- Marks the front of a wall-mounted resistor box as hot, with the yellow triangle used for warnings.
- It lies flat on the 1 mm steel cover, over a 3.3 mm hole on the cover's centreline, 34 mm above its lower edge. A 3.2 mm blind rivet is available.
- Plain sheet surrounds the hole: from the cover's lower edge to 69 mm above it. Vents begin there and must stay open.
- Indoor air up to 50 °C, with a warm cover behind. People brush past it.
- 3,000 a year.

Nothing loads this plate, so 0.5 mm aluminium is enough, and its cut edges don't rust. It is laser-cut, which needs no die, then tumbled, painted yellow and printed in black.

The triangle has 52 mm sides before its corners are rounded to 2.5 mm. Rounding leaves no sharp points for a passing sleeve. The finished plate is about 48 mm wide and 42.5 mm high. It sits 4 to 46.5 mm above the cover's lower edge, clear of the vents.

One 3.3 mm hole takes the rivet. It is 30 mm above the lower side, while the triangle's centre of gravity is at 15 mm. The plate therefore hangs point up while the rivet is being set.

A plain yellow plate would warn, but not say of heat. A black border 2.5 mm wide and the black hot-surface symbol (ISO 7010 W017) are therefore printed on the paint. With the hole at 17 mm, the rivet's 6.4 mm head would hide the middle of the symbol. At 30 mm, the head ends 26.8 mm above the lower side, and the symbol is sized to fit into the 24 mm between it and the border.

The part in CadQuery (millimetres):

```python
"""Warning plate. The origin is the rivet hole's centre, on the plate's back, 34 mm above the cover's lower edge; y points up."""

from math import radians, sin
import cadquery as cq

COVER_T = 1
RIVET_PLAY = 0.1
SIGN_SIDE = 52
SIGN_R = 2.5
SIGN_BELOW = 30  # from the hole down to the lower side; keeps the rivet's head above the printed symbol
SIGN_T = 0.5
SIGN_RIVET = dict(d=3.2, head=6.4, rise=1, grip=COVER_T + SIGN_T)

plate = (
    cq.Workplane("XY")
    .polyline([
        (-SIGN_SIDE / 2, -SIGN_BELOW),
        (SIGN_SIDE / 2, -SIGN_BELOW),
        (0, SIGN_SIDE * sin(radians(60)) - SIGN_BELOW),
    ])
    .close()
    .extrude(SIGN_T)
    .edges("|Z")
    .fillet(SIGN_R)
    .cut(cq.Workplane("XY").circle((SIGN_RIVET["d"] + RIVET_PLAY) / 2).extrude(SIGN_T))
)

result = plate
```
